- A 3 mm steel fin stands out behind a post on a moving sculpture. This part follows its free edge, so that the edge is blunt to the hand and reads as a clear line.
- Datum: the fin's upper root, at the post.
- From there the edge runs straight toward a corner 61.6 mm away, turns through 119°, and runs 80.2 mm to its lower end, 6 mm off the post.
- The corner is rounded with a radius of 5 mm.
- It is welded to the fin's edge, flush with both ends of it.
- No working load; people may grip it when they service the head.
- Two a year, the same for left and right.

Grinding the plate's edge round would leave it only 3 mm thick. A rod along it gives a proper round, and it needs one bend.

I take 5 mm S355 rod. It stands 1 mm proud of the fin on each face, so a hand meets the rod and not the plate's corners, and it welds to the fin without trouble.

The bend is 119° with a centreline radius of 7.5 mm. Its inside then has the fin's own 5 mm radius and lies on the edge all the way round. That is an inside radius of one diameter, which is tight for this steel, so the outside of the bend should be looked at for cracks.

The straights are what the corner leaves: about 53 mm and 72 mm.

Both ends are cut square, and the lower one stands free where a hand can reach it. Left as cut, its edge would be sharp, so it is filed round, to 0.5 mm, before the rim is painted.

The part in build123d (millimetres):

```python
"""Fin rim. The rod's axis starts at the origin, along Z; the fin's upper root lies beside it, at Y = 2.5."""

import math
from functools import cache
from typing import NamedTuple
from build123d import *

BRACE = (16, 2)
WIRE = (5, 0)
FORK = dict(top=(109, 140, 6), low=(125, 140, -90))
FIN_L, FIN_TOE, FIN_IN, FIN_RAKE, FIN_R = 60, 6, 12, 14, 5  # the dark plate behind each post of the fork, with a rod round its edge
RIM_ROUND = 0.5  # filed on the rod's lower end, which a hand can reach


class Bent(NamedTuple):
    """A pipe or rod that starts along Z from the origin."""
    d: float
    wall: float  # 0 is solid
    radius: float
    first: float
    bends: list  # the angle of each, toward Y, and the straight that follows it


def bent(piece):
    with BuildPart() as part:
        with BuildLine(Plane.YZ):
            run = Line((0, 0), (0, piece.first))
            for angle, straight in piece.bends:
                bend = JernArc(run @ 1, run % 1, piece.radius, -angle)
                run = Line(bend @ 1, bend @ 1 + (bend % 1) * straight)
        with BuildSketch():
            Circle(piece.d / 2)
            if piece.wall:
                Circle(piece.d / 2 - piece.wall, mode=Mode.SUBTRACT)
        sweep()
    return part.part


def fin_corners():
    """X along the post from its lower node, Y backward. The free edge runs from the first corner over the second to the third."""
    high, r = math.dist(*FORK.values()) - FIN_IN, BRACE[0] / 2
    return Vector(high, r), Vector(high - FIN_RAKE, r + FIN_L), Vector(FIN_IN, r + FIN_TOE), Vector(FIN_IN, r)


def fin_rim():
    root, tip, toe, _ = fin_corners()
    angle = (tip - root).get_angle(toe - tip)
    setback = FIN_R * math.tan(math.radians(angle / 2))
    return Bent(*WIRE, FIN_R + WIRE[0] / 2, (tip - root).length - setback, [(angle, (toe - tip).length - setback)])


@cache
def make_fin_rim():
    blank = bent(fin_rim())
    with BuildPart() as part:
        add(blank)
        fillet(part.edges().sort_by(Axis.Y)[-1], RIM_ROUND)  # the lower end
    return part.part


result = make_fin_rim()
```
